This shaft carries a pool cleaner's drive out of its dry motor block into the water. All distances run from the shoulder that rests on the first bearing, positive towards the wet end.

- Two 608 bearings (bore 8, width 7) side by side, from 0 to 14.
- Two lip seals for an 8 mm shaft, from 15.1 to 25.1.
- A plastic pinion, 12 mm long, centred at 31.5, held by a DIN 6799 clip, size 6. It needs positive drive.
- On the dry side, a coupling slider 10.1 mm wide, 11 mm long and 5.7 mm thick, which must slide crosswise in the shaft's end. The motor's nose is at -13.5.
- The housing's dry end has a 17 mm hole, which the shaft's end turns in.

Torque is 1.2 N m at 90 rpm, reversing, 1.9 N m in a jam; the pinion then pushes sideways with 119 N. Chlorinated water and fine grit reach the outer seal. Yearly need: 20,000.

Water reaches the seals, so the shaft is 316 stainless, turned from bar in one chucking. That keeps journal, seal track and shoulder true to each other.

The jam load bends it at the outer bearing: 119 N x 21 mm / 50 mm³ = 50 MPa, a quarter of the steel's yield. Eight millimetres is ample.

The bearings' journal is 8 mm and the rest 7.95 mm, so the bearings pass freely over the seal track and grip only at their seat. Both are ground without a spiral, which would pump water past the lips. 316 is soft, so grit will wear the track in time.

The shoulder is a 12 mm collar, which touches only the inner ring. Behind it a 15.6 mm head clears the housing's hole and has a slot 10.2 mm wide and 6 mm deep for the slider. Two milled flats, 6 mm across, drive the pinion, and the step where they start locates it.

The model, in FreeCAD:

```python
"""Output shaft. z = 0 is the shoulder that bears on the bearing, and z runs towards the dry end, opposite to the brief's distances; the slot in its head takes the coupling's slider. Journal and seal track are ground."""

import FreeCAD as App
import Part
from FreeCAD import Vector

GEAR_X = -26
PINION_HUB = 12
STEP_X = 7
SHAFT_D = 8
SHAFT_FLAT = 3
BEARING_W = 7
SEAL_TRACK, JOURNAL_L = 7.95, 2 * BEARING_W + 0.5  # the bearings pass over the seals' track to their k5 journal
HOUSING_FLOOR = 1.5
SHOULDER_X = STEP_X - HOUSING_FLOOR
FLAT_AT = SHOULDER_X - GEAR_X - PINION_HUB / 2  # along the output shaft from its shoulder
CLIP_AT, CLIP_GROOVE = FLAT_AT + PINION_HUB + 0.3, (6, 0.8)  # DIN 6799 6
SHAFT_L, SHOULDER, HEAD_D, HEAD_L, SLOT, RELIEF = CLIP_AT + 3.2, (12, 1), 15.6, 11.5, (10.2, 6), 0.2


def slab(x0, x1, y0, y1, z0, z1):
    return Part.makeBox(x1 - x0, y1 - y0, z1 - z0, Vector(x0, y0, z0))


def both(shape):
    return [shape, shape.mirror(Vector(0, 0, 0), Vector(1, 0, 0))]


def turned(points):
    """The closed profile through the points, revolved about z."""
    profile = Part.Face(Part.makePolygon(points + points[:1]))
    return profile.revolve(Vector(0, 0, 0), Vector(0, 0, 1), 360)


r, track, head, (groove, width), (collar, step) = SHAFT_D / 2, SEAL_TRACK / 2, HEAD_D / 2, CLIP_GROOVE, SHOULDER

shaft = turned([Vector(x, 0, z) for x, z in [
    (0, -SHAFT_L), (track - 0.6, -SHAFT_L), (track, 0.6 - SHAFT_L), (track, -CLIP_AT - width),
    (groove / 2, -CLIP_AT - width), (groove / 2, -CLIP_AT), (track, -CLIP_AT),
    (track, -JOURNAL_L), (r, 0.3 - JOURNAL_L), (r, -width), (r - RELIEF, -width), (r - RELIEF, 0), (0, 0)]])
shaft = shaft.cut(both(slab(SHAFT_FLAT, 9, -9, 9, -SHAFT_L - 1, -FLAT_AT)))

# the head's profile stands in the YZ plane, so that the slot removes the seam of its chamfer
coupling_head = turned([Vector(0, y, z) for y, z in [
    (0, 0), (collar / 2, 0), (collar / 2, step), (head, step),
    (head, HEAD_L - 0.5), (head - 0.5, HEAD_L), (0, HEAD_L)]])
coupling_head = coupling_head.cut(slab(-SLOT[0] / 2, SLOT[0] / 2, -9, 9, HEAD_L - SLOT[1], HEAD_L + 1))

result = shaft.fuse(coupling_head).removeSplitter()
Part.show(result)
```
